The plug is the part of a padlock's pin cylinder that the key enters and turns. Depths count from its face with the plug drawn forward; x and y from its axis, pins coming from −y.

- Housing: 10.0 mm bore, from depth 1.9 to 17.9. Case hole 12.2 mm, its outer face at 0.4.
- Five chambers of 2.0 mm, from depth 3.8 at 2.7 mm pitch. Key pins are 1.85 mm with a 45° point 0.8 mm wide, and must come to rest with the tip at y = 1.4.
- Key: 2 mm thick, from x = −0.45 to 1.55 and from y = 4.75 to −1.75, 19.8 mm deep. Its −x side has a groove 1.5 × 0.7 mm at y = 2.9; the other is cut back 1.1 mm below y = 0.35. Its shoulder lands below the blade.
- Cam: 2 mm thick, from depth 17.9, with a D hole of 9.88 mm and its flat at y = −3.98. A DIN 6799 size 7 clip follows it.
- A plate lies at depth 24.2 and should stop a blow.
- 0.5 N·m. 200,000 a year.

Most of the work here is cutting, so the material is free-cutting brass, turned from bar and then milled, drilled and broached.

The body is 9.92 mm, with 0.08 mm of play in the bore. An 11.6 mm head laps the housing and clears the case hole. It is 1.8 mm deep, 0.1 mm short of the housing, so a pull on the key always brings the cam against the housing, where the bores line up.

The keyway has one section right through, so one broach makes it. A rib fills the key's groove, and below y = 0.2 the slot narrows to 1.2 mm, so a plain blade will not enter. A shallow dish leads the key in and leaves the face whole where the shoulder lands.

The 2.0 mm pin bores end in a drill cone that stops the pins at y = 1.4.

A flat 4 mm from the axis drives the cam. The clip's groove starts at 19.95 mm, behind the key's tip. The tail ends at 23.8 mm, 0.4 mm from the plate.

CAD program (CadQuery, mm):

```python
"""Plug."""

from math import radians, tan
import cadquery as cq

SHEET, FACE_Z, BOSS_Z = 1.5, 9.5, 17  # the case's sheet, and how far its back and the boss round the plug stand from its seam
PLUG_HOLE_D = 12.2
PLATE_T = 1.2
POST_L = FACE_Z - SHEET - PLATE_T
LEVER_T = 2
END_PLAY = 0.2
PLUG_HEAD_D, PLUG_FACE_D, PLUG_BEVEL = 11.6, 10.2, 0.4
PLUG_END_PLAY = 0.1  # under the head: the pin bores line up with the plug drawn forward, as the key's pull leaves it
PLUG_Z, PLUG_HEAD_H = BOSS_Z + PLUG_BEVEL, SHEET + PLUG_BEVEL - PLUG_END_PLAY  # the bevel stands out of the boss
WAY_LEFT, WAY_RIGHT, WAY_LEDGE, WAY_FLOOR = -0.6, 1.7, 0.2, -2.3
WARD_X, WARD_Y, WARD_W = 0.1, 2.9, 1.2
KEYWAY = [(WAY_LEFT, WAY_FLOOR), (-WAY_LEFT, WAY_FLOOR), (-WAY_LEFT, WAY_LEDGE), (WAY_RIGHT, WAY_LEDGE),
          (WAY_RIGHT, PLUG_HOLE_D / 2), (WAY_LEFT, PLUG_HOLE_D / 2), (WAY_LEFT, WARD_Y + WARD_W / 2),
          (WARD_X, WARD_Y + WARD_W / 2), (WARD_X, WARD_Y - WARD_W / 2), (WAY_LEFT, WARD_Y - WARD_W / 2)]
LEAD_IN, LEAD_IN_D, LEAD_IN_DEPTH, SINK_D = ((WAY_LEFT + WAY_RIGHT) / 2, 2.3), 7, 0.2, 3.2
BORE_D = 10
CHAMBER_D = 2
PLUG_PLAY = 0.08
PLUG_D = BORE_D - PLUG_PLAY
SPIGOT_OUT = 0.5
TAIL_FROM, TAIL_FLAT, TAIL_D, TAIL_CHAMFER = PLUG_Z + SPIGOT_OUT, 4, 9.5, 0.3
TAIL_END = PLUG_Z + POST_L - 2 * END_PLAY  # the bottom plate takes a blow on the plug
CLIP_D = 7
GROOVE_W = 0.95
GROOVE_FROM = TAIL_FROM + LEVER_T + 0.05  # behind the key's tip, so the clip may lie at any angle
PIN_TIP_D = 0.8
PIN_REST_Y = 1.4
DRILL_SLOPE = tan(radians(118 / 2))
BORE_TIP_Y = PIN_REST_Y + PIN_TIP_D / 2 + WAY_LEFT - WAY_LEFT / DRILL_SLOPE  # key pins seat on the cone
SHORT, HALF_SHORT, MEDIUM, LONG, EXTRA_LONG = range(5)  # the series of key pins, and of the cuts that suit them
CODE = (MEDIUM, SHORT, SHORT, MEDIUM, LONG)  # this lock's: each lock is cut and pinned to the next code of the list
FIRST_CUT = 3.8
CUT_PITCH = 2.7
PINS = range(len(CODE))
PIN_DEPTHS = [FIRST_CUT + i * CUT_PITCH for i in PINS]

steps = [(0, 0), (PLUG_FACE_D, 0), (PLUG_HEAD_D, PLUG_BEVEL), (PLUG_HEAD_D, PLUG_HEAD_H), (PLUG_D, PLUG_HEAD_H),
         (PLUG_D, GROOVE_FROM), (CLIP_D, GROOVE_FROM), (CLIP_D, GROOVE_FROM + GROOVE_W),
         (TAIL_D, GROOVE_FROM + GROOVE_W), (TAIL_D, TAIL_END), (0, TAIL_END)]
cone = CHAMBER_D / 2 / DRILL_SLOPE

plug = (
    cq.Workplane("XZ")
    .polyline([(diameter / 2, -depth) for diameter, depth in steps])
    .close()
    .revolve(360, (0, 0), (0, 1))
    .faces("<Z")
    .edges()
    .chamfer(TAIL_CHAMFER)
)

keyway = cq.Workplane("XY").polyline(KEYWAY).close().extrude(-TAIL_END)
lead_in = cq.Workplane("XY").center(*LEAD_IN).circle(LEAD_IN_D / 2).extrude(-LEAD_IN_DEPTH)
sink = cq.Workplane(obj=cq.Solid.makeCone(
    SINK_D / 2, 0, SINK_D / 2 / DRILL_SLOPE,
    pnt=cq.Vector(*LEAD_IN, -LEAD_IN_DEPTH), dir=cq.Vector(0, 0, -1)))
flat = (
    cq.Workplane("XY", origin=(0, -TAIL_FLAT - PLUG_D / 2, -TAIL_FROM))
    .rect(PLUG_D, PLUG_D)
    .extrude(-PLUG_D)
)
plug = plug.cut(keyway).cut(lead_in).cut(sink).cut(flat)

chamber = (
    cq.Workplane("XY")
    .polyline([(0, BORE_TIP_Y), (0, BORE_TIP_Y - cone - BORE_D),
               (CHAMBER_D / 2, BORE_TIP_Y - cone - BORE_D), (CHAMBER_D / 2, BORE_TIP_Y - cone)])
    .close()
    .revolve(360, (0, 0), (0, 1))
)
for depth in PIN_DEPTHS:
    plug = plug.cut(chamber.translate((0, 0, -depth)))

result = plug
```
